This is the bottom sheet of a table-top plant monitor. It lies on the table, carries two circuit boards and takes the feet of an inner frame. Datum: middle of the box, x towards the display, y towards the far side.

- The rear wall stands on the sheet, outer face at x = −68 mm. The display wall covers the sheet's edge, inner face at x = 66.
- Sensor and far walls stand on it, outer faces at y = −75 and y = 75.
- The sensor wall must be joinable to the sheet from outside with the box upright. Up to 10 mm may project there.
- Four frame tabs, 8 mm along x, 2 mm thick and 2 mm long, come down at (±52, ±65).
- Stuck on top: a 50 x 38 mm foam pad and an 83 x 55 mm breadboard.
- Load: 113 N down through the frame. Dry, indoors, weight matters.
- One a year.

The sheet lies fully on the table, so the 113 N only presses it flat, and light 2 mm corrugated card will do. One piece a year points to the laser, which cuts outline and slots in one go.

It measures 134 x 157 mm. In x it runs from −68 to 66, under the rear wall but stopping at the display wall's inner face. In y it runs from −82 to 75. The extra 7 mm beyond the sensor wall is a lip on which tape can turn from wall to floor with the box upright.

Four slots of 8.2 x 2.2 mm take the tabs with 0.2 mm play. They go right through, so the 2 mm tabs end flush with the underside and the box doesn't rock on them.

The part in build123d (millimetres):

```python
"""Floor. Its origin is the base's middle; four slots take the bearers' feet."""

from build123d import *

WALL = 2
SLOT_PLAY = 0.2
BASE_X = 136
BASE_Y = 150
FLOOR_LIP = 7
FRAME_X = BASE_X - 2 * WALL
FRAME_Y = BASE_Y - 2 * WALL
FRAME_INSET = 8
LEG_W = 18
BEARER_Y = FRAME_Y / 2 - FRAME_INSET
TAB_W = 8
FLOOR_TAB_X = FRAME_X / 2 - LEG_W + TAB_W / 2

with BuildPart() as floor:
    with BuildSketch():
        with Locations((-WALL / 2, -FLOOR_LIP / 2)):
            Rectangle(BASE_X - WALL, BASE_Y + FLOOR_LIP)
        with GridLocations(2 * FLOOR_TAB_X, 2 * BEARER_Y, 2, 2):
            Rectangle(TAB_W + SLOT_PLAY, WALL + SLOT_PLAY, mode=Mode.SUBTRACT)
    extrude(amount=WALL)

result = floor.part
```
